A gear motor and a hand key share one gear train in a valve actuator. This part sits on the motor's shaft and meshes with both sides. Heights are from a fixed boss below it.

- Shaft: 6 mm, pointing down, with a flat 2.5 mm from its axis below 7.8 mm.
- Wheel: 51 teeth, module 0.8, 20°, 28.8 mm away, between 0.8 and 6.3 mm.
- Hand pinion: 21 teeth, same module, 16.8 mm away, between 0.3 and 7.3 mm.
- Backlash 0.16 mm in each mesh.
- Torque 1 N m at most, both ways, at 60 rpm; about 450 hours of running in all.
- It must not fall off while motor and deck are lowered into place as one unit.
- Greased; 10,000 a year.

Both distances give the same answer: 21 teeth of module 0.8. A straight-sided gear this small is cheapest pressed and sintered, with no teeth to cut. Sintered steel is hardened because no gear in the train turns faster.

At 1 N m each mesh carries 1 / 0.0084 = 119 N. On the 5.5 mm that the wheel covers, with a form factor of 0.33, the teeth bend at 82 MPa.

It is 7 mm long, from 0.3 to 7.3 mm, so it covers both neighbours and stays on the flatted part of the shaft. The boss is only 0.3 mm below, so the pinion can't drop out of mesh.

The bore is D-shaped, 6.1 mm across with its flat at 2.55 mm. The flat drives; retaining compound only keeps the pinion on while the deck goes in. About 4.3 mm of metal remains between bore and tooth roots.

The part in OpenSCAD (millimetres):

```openscad
// Pinion. The boss from which the brief takes its heights is at z = -13.8 here.

$fn = 96;

STAGES = [[0.8, 21, 51, 0], [1.25, 11, 38, 0.4], [1.5, 11, 42, 0.4]];  // module, pinion, wheel, profile shift
BACKLASH = 0.16;
PINION_Z = [-13.5, -6.5];
MOTOR_R = 3;
MOTOR_FLAT = 2.5;

eps = 0.01;

function polar(r, angle) = r * [cos(angle), sin(angle)];

// A circle with one flat, which faces +y.
module dee(r, flat) {
    difference() {
        circle(r);
        translate([-r, flat]) square([2 * r, r]);
    }
}

// An involute outline of 20 degrees with a tooth on +x.
module teeth(mod, count, shift) {
    pressure = 20;
    pitch = mod * count / 2;
    base = pitch * cos(pressure);
    tip = pitch + mod * (1 + shift);
    root = pitch - mod * (1.25 - shift);
    thick = mod * (PI / 2 + 2 * shift * tan(pressure)) - BACKLASH / 2;
    radii = [for (k = [0:4]) root + mod * 0.25 + (tip - root - mod * 0.25) * k / 4];
    step = 360 / count;

    function involute(a) = tan(a) * 180 / PI - a;
    function half(r) = thick / (2 * pitch) * 180 / PI + involute(pressure) - involute(acos(min(1, base / r)));

    // Half the tooth's angle at r, on a smooth curve through the flank's points at radii[i] to radii[j].
    function flank(r, i = 0, j = 4) =
        i == j ? half(radii[i])
        : ((r - radii[i]) * flank(r, i + 1, j) - (r - radii[j]) * flank(r, i, j - 1)) / (radii[j] - radii[i]);

    // The flank as [radius, half angle], from the root to the tip.
    n = 16;
    side = [for (i = [0:n]) let (r = radii[0] + (tip - radii[0]) * i / n) [r, flank(r)]];

    // The root is an arc that bulges towards the axis.
    gap = step / 2 - half(radii[0]);
    chord = radii[0] * sin(gap);
    sag = radii[0] * cos(gap) - root;
    root_r = (chord^2 + sag^2) / (2 * sag);
    sweep = asin(chord / root_r);

    polygon([
        for (k = [0:count - 1])
            let (a = step * k, mid = a + step / 2)
            each [
                for (p = side) polar(p[0], a - p[1]),
                for (i = [-1:1]) polar(tip, a + half(tip) * i / 2),
                for (i = [n:-1:0]) polar(side[i][0], a + side[i][1]),
                for (i = [-7:7]) polar(root + root_r, mid) + polar(root_r, mid + 180 - sweep * i / 8)
            ]
    ]);
}

module pinion() {
    stage = STAGES[0];
    width = PINION_Z[1] - PINION_Z[0];

    translate([0, 0, PINION_Z[0]])
        difference() {
            linear_extrude(width) teeth(stage[0], stage[1], stage[3]);
            // the flat drives; retaining compound holds it while the deck goes on
            translate([0, 0, -eps])
                linear_extrude(width + 2 * eps) dee(MOTOR_R + 0.05, MOTOR_FLAT + 0.05);
        }
}

pinion();
```
